- Holds a paper card, 66 x 33 x 0.3 mm, on the flat steel face of a freezer drawer. The card must be readable with the drawer shut, and changed by gloved fingers from above with the drawer open.
- Sideways room: handle parts begin 39 mm each side of the face's middle.
- Height: the face is 42.7 mm high.
- In front: a wire handle hangs 8.6 mm off the face. A fingertip swings it up until its bar stands 27 mm off, and there it is pulled; it must then keep finger room behind it.
- Load: only the card, and a wiping cloth that must not snag.
- -86 °C to 121 °C steam, water, 70% ethanol.
- 4,000 a year.

A plate with three edges folded over makes a pocket that is open at the top: the card drops in and the bottom fold stops it. Blanked and folded from 0.5 mm stainless 304, it can be spot welded flat to the drawer's face.

The plate is 70 x 35 mm, which takes the card with some play and keeps 4 mm from the handle parts. The folds are open hems with a 1 mm gap, so a damp or curled card still slides. The whole is 2 mm thick. It leaves 6.6 mm behind the hanging handle, too little for a finger, but 25 mm behind the raised one, where the fingers pull.

The lips reach 9 mm in from the edges and leave a window of 52 x 26 mm. The side lips' top corners are rounded to 5 mm, to lead the card in. At the bottom corners the lips are mitred with a 1.5 mm gap, so that they cannot collide as they fold. Tumbling takes the burrs off for the cloth.

CAD program (FreeCAD, mm):

```python
"""Label holder. Plate with three mitred lips hemmed over it; a card slides in from the top. It lies on its back, y up."""

from math import cos, radians, sin

import FreeCAD as App
import Part
from FreeCAD import Vector

SHEET = 0.5
HEM_R = SHEET
HEM = HEM_R + SHEET  # a hem's outside radius
LABEL_W = 70
LABEL_H = 35
LIP, LIP_R, MITRE_GAP = 9, 5, 1.5
MITRE = MITRE_GAP / 2 / cos(radians(45))  # how far a hem stops short of a corner


def arc(a, b, c):
    return Part.Arc(a, b, c).toShape()


half = LABEL_W / 2
bend = half - HEM  # x of the side hems' axes

# Side hems, and the plate between them that is welded to the front
y = LABEL_H
profile = Part.Wire([
    arc(Vector(-bend, y, 2 * HEM), Vector(-half, y, HEM), Vector(-bend, y, 0)),
    Part.makeLine(Vector(-bend, y, 0), Vector(bend, y, 0)),
    arc(Vector(bend, y, 0), Vector(half, y, HEM), Vector(bend, y, 2 * HEM)),
    Part.makeLine(Vector(bend, y, 2 * HEM), Vector(bend, y, HEM + HEM_R)),
    arc(Vector(bend, y, HEM + HEM_R), Vector(bend + HEM_R, y, HEM), Vector(bend, y, SHEET)),
    Part.makeLine(Vector(bend, y, SHEET), Vector(-bend, y, SHEET)),
    arc(Vector(-bend, y, SHEET), Vector(-bend - HEM_R, y, HEM), Vector(-bend, y, HEM + HEM_R)),
    Part.makeLine(Vector(-bend, y, HEM + HEM_R), Vector(-bend, y, 2 * HEM)),
])
sides = Part.Face(profile).extrude(Vector(0, -(LABEL_H - HEM - MITRE), 0))

# Bottom hem, which stops the card
x = -(half - HEM - MITRE)
profile = Part.Wire([
    arc(Vector(x, HEM, 2 * HEM), Vector(x, 0, HEM), Vector(x, HEM, 0)),
    Part.makeLine(Vector(x, HEM, 0), Vector(x, LABEL_H / 2, 0)),
    Part.makeLine(Vector(x, LABEL_H / 2, 0), Vector(x, LABEL_H / 2, SHEET)),
    Part.makeLine(Vector(x, LABEL_H / 2, SHEET), Vector(x, HEM, SHEET)),
    arc(Vector(x, HEM, SHEET), Vector(x, HEM - HEM_R, HEM), Vector(x, HEM, HEM + HEM_R)),
    Part.makeLine(Vector(x, HEM, HEM + HEM_R), Vector(x, HEM, 2 * HEM)),
])
bottom = Part.Face(profile).extrude(Vector(-2 * x, 0, 0))

# Lips; the round top corners lead the card in
z = 2 * HEM
inner = half - LIP
round_start = Vector(inner + LIP_R, LABEL_H, z)
round_mid = Vector(inner + LIP_R - LIP_R * cos(radians(45)), LABEL_H - LIP_R + LIP_R * sin(radians(45)), z)
round_end = Vector(inner, LABEL_H - LIP_R, z)
profile = Part.Wire([
    Part.makeLine(Vector(bend, HEM + MITRE, z), Vector(bend, LABEL_H, z)),
    Part.makeLine(Vector(bend, LABEL_H, z), round_start),
    arc(round_start, round_mid, round_end),
    Part.makeLine(round_end, Vector(inner, LIP + MITRE, z)),
    Part.makeLine(Vector(inner, LIP + MITRE, z), Vector(bend, HEM + MITRE, z)),
])
right_lip = Part.Face(profile).extrude(Vector(0, 0, -SHEET))
left_lip = right_lip.mirror(Vector(0, 0, 0), Vector(1, 0, 0))

profile = Part.makePolygon([
    Vector(-(half - HEM - MITRE), HEM, z),
    Vector(half - HEM - MITRE, HEM, z),
    Vector(half - LIP - MITRE, LIP, z),
    Vector(-(half - LIP - MITRE), LIP, z),
    Vector(-(half - HEM - MITRE), HEM, z),
])
bottom_lip = Part.Face(profile).extrude(Vector(0, 0, -SHEET))

result = sides.multiFuse([bottom, right_lip, left_lip, bottom_lip]).removeSplitter()
Part.show(result)
```
